A robot's left eyebrow both lifts and tilts. This arm turns on the lift servo, 12° up and down, and carries the tilt servo at its end. From the tip of the lift servo's spline, which points outward (4.8 mm across, M2 thread in its end), the tilt servo's axis lies 12.2 mm further out at the same height and points forward. The undersides of its ears are 22 mm ahead of the lift axis. Its body, 22.8 × 12.2 mm, runs 15.9 mm back from there and hangs mostly downward; its ear holes are 8.6 mm above and 19.2 mm below its axis. It weighs 13 g, and the lift servo gives 0.06 N m. The head is used indoors, and two left arms are made a year.

The two servo axes are square to each other, so the arm is an L: a hub and leg beside the lift servo, then a seat across the front. Printed in PA12 powder it needs no joint between them.

The leg is 4.5 mm thick and 10 mm high, and runs 22 mm forward. The seat is 5 mm thick, with a window 0.3 mm clear of the tilt servo all round and 1.6 mm pilot holes for its screws.

The hub's bore is plain and 4.6 mm wide, 0.2 mm less than the spline, so that the spline presses its own teeth into the nylon as the screw draws the hub on. A bore as wide as the spline, 4.8 mm, would leave the teeth nothing to bite: only the screw's clamp would turn the arm.

The tilt servo's body ends 6.1 mm ahead of the lift axis, so a thin screwdriver still reaches the hub's M2 screw from outside. Its 13 g at 22 mm takes at most 0.003 N m, a twentieth of what the lift servo gives.

The model, in CadQuery:

```python
"""Left brow arm: x outward, y to the back, z up. The origin lies on the lift axis, 13.8 mm inward of the spline's tip."""

import cadquery as cq

CLEAR = {2: 2.4}
MICRO = dict(length=22.8, width=12.2, axis=6.1, up=6.8, ears=32.3, holes=27.8, collar=4, spline=4.8, spline_h=3)
SEAT_T, HUB_D, HUB_T = 5, 10, 4.5
SPLINE_BITE = 0.1  # how deep the spline presses its own teeth into the hub's plain bore
BROW_TIP = cq.Vector(26, -22, 0)

MICRO_TOP = MICRO["up"] + MICRO["collar"] + MICRO["spline_h"]
MICRO_MIDDLE = MICRO["axis"] - MICRO["length"] / 2
HUB_TOP = MICRO_TOP + 2


def servo_seat():
    """A plate under the ears of the micro servo, with its window and pilot holes."""
    return (
        cq.Workplane("XZ", origin=BROW_TIP.toTuple())
        .center(0, MICRO_MIDDLE)
        .rect(MICRO["width"] + 6, MICRO["ears"] + 4)
        .rect(MICRO["width"] + 0.6, MICRO["length"] + 0.6)
        .pushPoints([(0, MICRO["holes"] / 2), (0, -MICRO["holes"] / 2)])
        .circle(0.8)
        .extrude(-SEAT_T)
    )


def servo_hub():
    """A hub that goes on a micro servo's spline."""
    return (
        cq.Workplane("YZ", origin=(HUB_TOP - HUB_T, 0, 0))
        .circle(HUB_D / 2)
        .extrude(HUB_T)
        .faces("<X")
        .workplane(origin=(0, 0, 0))
        .cboreHole(CLEAR[2], MICRO["spline"] - 2 * SPLINE_BITE, MICRO_TOP - (HUB_TOP - HUB_T))
    )


def make_brow_arm():
    corner = (HUB_TOP - HUB_T, BROW_TIP.y, -5)
    arm = cq.Workplane("XY", origin=corner).box(HUB_T, -3 - BROW_TIP.y, 10, centered=False)
    foot = cq.Workplane("XY", origin=corner).box(BROW_TIP.x - 8 - corner[0], SEAT_T, 10, centered=False)
    return arm.union(foot).union(servo_seat()).union(servo_hub())


result = make_brow_arm()
```
